Two straps keep a 24 kg battery pack from leaving its shelf when a field robot jolts sideways; at 1 g that is 120 N outward on each. Taking the middle of the strap's line on the box's back plate as datum, with Y up and Z outward, pack and shelf fill Y ±133.5 out to Z 125, the shelf's lip below Y −118 reaches Z 128.5, a sponge pad on the pack, 234 mm long and squeezed from 6 mm to 4, ends at Z 129, and the back plate offers M6 threads at Y ±150. The strap lies in a 41 mm wide channel of the pack, must go in and be fastened through an opening 326 mm high centred on the datum, and 160 a year are needed for damp surroundings.

The strap goes in from the front, so it is a rigid hat shape with feet facing the fitter. Inside it measures 268 by 129 mm. That leaves 0.5 mm above the pack and below the shelf, and lets the pad do the pressing. The feet end at Y ±159, 318 mm overall, and pass the opening with 4 mm at each end.

Strip 40 mm wide and 2 mm thick fits the channel. Each foot takes 60 N at a 15 mm lever: 900 N·mm / 26.7 mm³ = 34 MPa. The front bends more. With 120 N spread along the pad's 234 mm, and the corners taken as hinges 270 mm apart, its middle sees at most 60 N × (135 − 58.5) mm = 4590 N·mm, or 172 MPa. 304 stainless yields at about 210 MPa, so the strap holds at 1 g with a fifth in hand. The steel needs no paint where the pack rubs, only passivating. It is laser cut with two 6.6 mm holes and folded four times, with 2 mm inside radii.

The model, in CadQuery:

```python
"""Pack strap."""

import cadquery as cq

PACK = (570, 264, 125)
PACK_PLAY = 0.5
PACK_PAD = 4
SHELF = 3
STRAP = 2
STRAP_WIDTH = 40
STRAP_SCREW = 150
CLEAR = {3: 3.4, 4: 4.5, 5: 5.5, 6: 6.6, 8: 9, 10: 11}


def make_pack_strap():
    """Goes round pack and shelf, and is screwed on from outside (+Z)."""
    t, width, foot, half, high = STRAP, STRAP_WIDTH, STRAP_SCREW + 9, (PACK[1] + SHELF) / 2 + PACK_PLAY, PACK[2] + PACK_PAD
    strap = (
        cq.Workplane("YZ")
        .moveTo(0, high)
        .lineTo(half - t, high)
        .tangentArcPoint((t, -t))
        .lineTo(half, 2 * t)
        .tangentArcPoint((2 * t, -2 * t))
        .lineTo(foot, 0)
        .lineTo(foot, t)
        .lineTo(half + 2 * t, t)
        .tangentArcPoint((-t, t))
        .lineTo(half + t, high - t)
        .tangentArcPoint((-2 * t, 2 * t))
        .lineTo(0, high + t)
        .close()
        .extrude(width / 2, both=True)
        .mirror("XZ", union=True)
    )
    holes = (
        cq.Workplane("XY")
        .pushPoints([(0, side * STRAP_SCREW) for side in (-1, 1)])
        .circle(CLEAR[6] / 2)
        .extrude(t)
    )
    return strap.cut(holes)


result = make_pack_strap()
```
